This bracket hangs under a carriage and ties it to a ball nut. It passes on 1,100 N along the screw, in both directions, and 2,000 N for an instant in an overrun.

Origin: the carriage's flat seat, with y = 0 at the bracket's middle and +y toward the nut's flange. The screw axis lies 28 mm below the seat. The nut's body is 36 mm across; its flange seats at y = 25 and has six M6 clearance holes on a 47 mm circle, at 0°, ±45°, 135°, 180° and 225°. M5 screws come down from the carriage at x = ±24, y = ±15, and 4 mm dowels locate at x = ±24, y = 0.

From y = 22 to y = 44, the carriage hangs 5.7 mm below the seat, and beyond y = −26 and y = 44 it hangs 10 mm below. Guide blocks stop you at y = ±49. The trough around it is 61 mm wide at the axis and 57 mm deep below the seat. We need 200 a year.

The nut must sit square to its axis and at a fixed height, so outline, bore and flange threads are milled in one setting from 6061-T6 bar.

The body is 58 mm wide, which leaves 1.5 mm a side in the trough, and 50 mm long. The bore is 36.02 mm, a sliding fit on the nut. The M6 threads at the sides have 2.5 mm of metal on either side of them, which is why I use nearly all the width. Below the bore 4 mm remain, and the lower corners are cut off by 9 mm.

The overrun's thrust acts 28 mm below the seat, a moment of 56 N·m. Tipping about the nearer edge of the seat, the worst M5 screw takes about 760 N. Two pressed dowels hold the position.

At the flange end, from y = 21, the top steps down 6.5 mm and so clears the carriage by 0.8 mm. It is clear anodised.

CAD program (OpenSCAD, mm):

```openscad
// Nut housing. The carriage's seat lies at z = 62 (UNDER_Z), the screw axis at z = 34.

$fn = 96;
eps = 0.01;

AXIS_Z = 34;
PITCH = [[3, 0.5], [4, 0.7], [5, 0.8], [6, 1]];
POINT = 0.3;  // a 118 degree drill point, in diameters
LEAD_IN = 0.5;
REAM_STOCK = 0.2;
REAM_SHORT = 0.6;
DOWEL_PRESS = 3.98;
SEAT_Z = 34;
RUNNER_H = 28;
BORE_PLAY = 0.01;
NUT_D = 36;
NUT_PCD = 47;
NUT_SCREWS = [for (a = [-45, 0, 45, 135, 180, 225]) NUT_PCD / 2 * [cos(a), sin(a)]];
UNDER_Z = SEAT_Z + RUNNER_H;
HOUSING_W = 58;
HOUSING_L = 50;
HOUSING_Z = 12;
HOUSING_CORNER = 9;
HOUSING_SCREWS = [for (x = [-24, 24], y = [-15, 15]) [x, y]];
HOUSING_DOWELS = [[-24, 0], [24, 0]];
HOUSING_THREAD_L = 12;
NUT_THREAD_L = 12;
HOUSING_DOWEL_L = 11;
STEP_Y = 21;
STEP_Z = 55.5;  // clears the carriage where it hangs below the seat

function both_sides(half) =
    concat(half, [for (i = [len(half) - 1:-1:0]) [-half[i][0], half[i][1]]]);

HOUSING_OUTLINE = both_sides([
    [HOUSING_W / 2 - HOUSING_CORNER, HOUSING_Z],
    [HOUSING_W / 2, HOUSING_Z + HOUSING_CORNER],
    [HOUSING_W / 2, UNDER_Z]
]);

function core(size) = size - lookup(size, PITCH);

function drill_depth(size, thread) = thread + 3 * lookup(size, PITCH);

function pilot(d) = round((d - REAM_STOCK) * 10) / 10;

// Holes open at z = 0 and go down along -z.
module tapped(size, thread) {
    r = core(size) / 2;
    depth = drill_depth(size, thread);
    rotate_extrude()
        polygon([[0, eps], [size / 2, eps], [size / 2, -thread], [r, -thread],
                 [r, -depth], [0, -depth - POINT * 2 * r]]);
}

module reamed(d, depth) {
    r = pilot(d) / 2;
    end = depth + REAM_SHORT;
    rotate_extrude()
        polygon([[0, eps], [d / 2, eps], [d / 2, -depth], [r, -depth],
                 [r, -end], [0, -end - POINT * 2 * r]]);
}

module seat(d, depth) {
    rotate_extrude()
        polygon([[0, eps], [d / 2 + LEAD_IN, eps], [d / 2 + LEAD_IN, 0],
                 [d / 2, -LEAD_IN], [d / 2, -depth], [0, -depth]]);
}

// Places a hole in the far face, at x and z.
module on_far(x, z) {
    translate([x, HOUSING_L / 2, z])
        rotate([-90, 0, 0])
            children();
}

module housing() {
    difference() {
        rotate([90, 0, 0])
            linear_extrude(height = HOUSING_L, center = true)
                polygon(HOUSING_OUTLINE);

        on_far(0, AXIS_Z)
            seat(NUT_D + 2 * BORE_PLAY, HOUSING_L + eps);

        for (p = NUT_SCREWS)
            on_far(p[0], AXIS_Z + p[1])
                tapped(6, NUT_THREAD_L);

        for (p = HOUSING_SCREWS)
            translate([p[0], p[1], UNDER_Z])
                tapped(5, HOUSING_THREAD_L);

        for (p = HOUSING_DOWELS)
            translate([p[0], p[1], UNDER_Z])
                reamed(DOWEL_PRESS, HOUSING_DOWEL_L);

        translate([-HOUSING_W / 2 - eps, STEP_Y, STEP_Z])
            cube([HOUSING_W + 2 * eps, HOUSING_L / 2 - STEP_Y + eps, UNDER_Z - STEP_Z + eps]);
    }
}

housing();
```
